People will hit the emergency stop button hard, and it sits in a 3 mm acrylic deck that needs backing beside it. Design the member that runs lengthwise under the deck between two cross rails, 255 mm apart face to face, each with a hole for an M5 screw 10 mm below the deck's underside; the button is 168 mm from the front rail and 28 mm to one side of the screws' line, and its ring nut reaches 16.2 mm from its own centre. The deck also rests on two side rails, 157 mm from the button on this member's side and 343 mm on the other. Allow for 150 N at the button, outdoors; two are needed a year.

The screws come through the cross rails from outside, so this member needs a thread in each end and a flat top level with the deck's underside. A length of 20 x 20 slotted profile in 6063-T6 has both: the screws' line is 10 mm down, exactly its centre, and its core bore takes an M5 tap.

Sawn to 255 mm and tapped 16 deep at each end, it's finished. Half its width is 10 mm, so its side stands 28 - 10 - 16.2 = 1.8 mm clear of the ring nut. That puts the support as near the button as the nut allows.

With 150 N at 168 mm, the moment is 150 × 168 × 87 / 255 = 8,600 N mm. At about 7,500 mm⁴ that makes 11 MPa and less than 0.1 mm of sag. The acrylic is backed on one side only and still spans 361 mm from the bearer's edge to the far side rail, so it gives a little there. But the button stands just 18 mm into that span: the moment across the deck is 150 × 18 × 343 / 361 = 2,570 N mm, against 150 × 157 × 343 / 500 = 16,200 N mm without the bearer.

The part in CadQuery (millimetres):

```python
"""Deck bearer."""

import cadquery as cq

BODY_L = 700
ARM_X = -12
PROFILE = 20  # 20 x 20 aluminium profile with 6 mm slots
SLOT = [(3.1, 10), (3.1, 8.2), (5.5, 8.2), (5.5, 6.6), (2.9, 4)]
PROFILE_BORE, END_THREAD = 4.2, 16

END_X = (BODY_L - PROFILE) / 2
TUBE_PITCH = 77
TOP_CROSS = [-END_X, ARM_X - TUBE_PITCH, ARM_X + TUBE_PITCH, END_X]
BEARER_L = TOP_CROSS[3] - TOP_CROSS[2] - PROFILE

length = BEARER_L

part = cq.Workplane("XY").box(length, PROFILE, PROFILE).edges("|X").fillet(1)

slot = (
    cq.Workplane("YZ")
    .polyline(SLOT + [(-x, y) for x, y in reversed(SLOT)])
    .close()
    .extrude(length / 2, both=True)
)
for angle in (0, 90, 180, 270):
    part = part.cut(slot.rotate((0, 0, 0), (1, 0, 0), angle))

bore = cq.Workplane("YZ").circle(PROFILE_BORE / 2).extrude(length / 2, both=True)
part = part.cut(bore)

thread = cq.Workplane("YZ", origin=(length / 2, 0, 0)).circle(5 / 2).extrude(-END_THREAD)
part = part.cut(thread).cut(thread.mirror("YZ"))

result = part
```
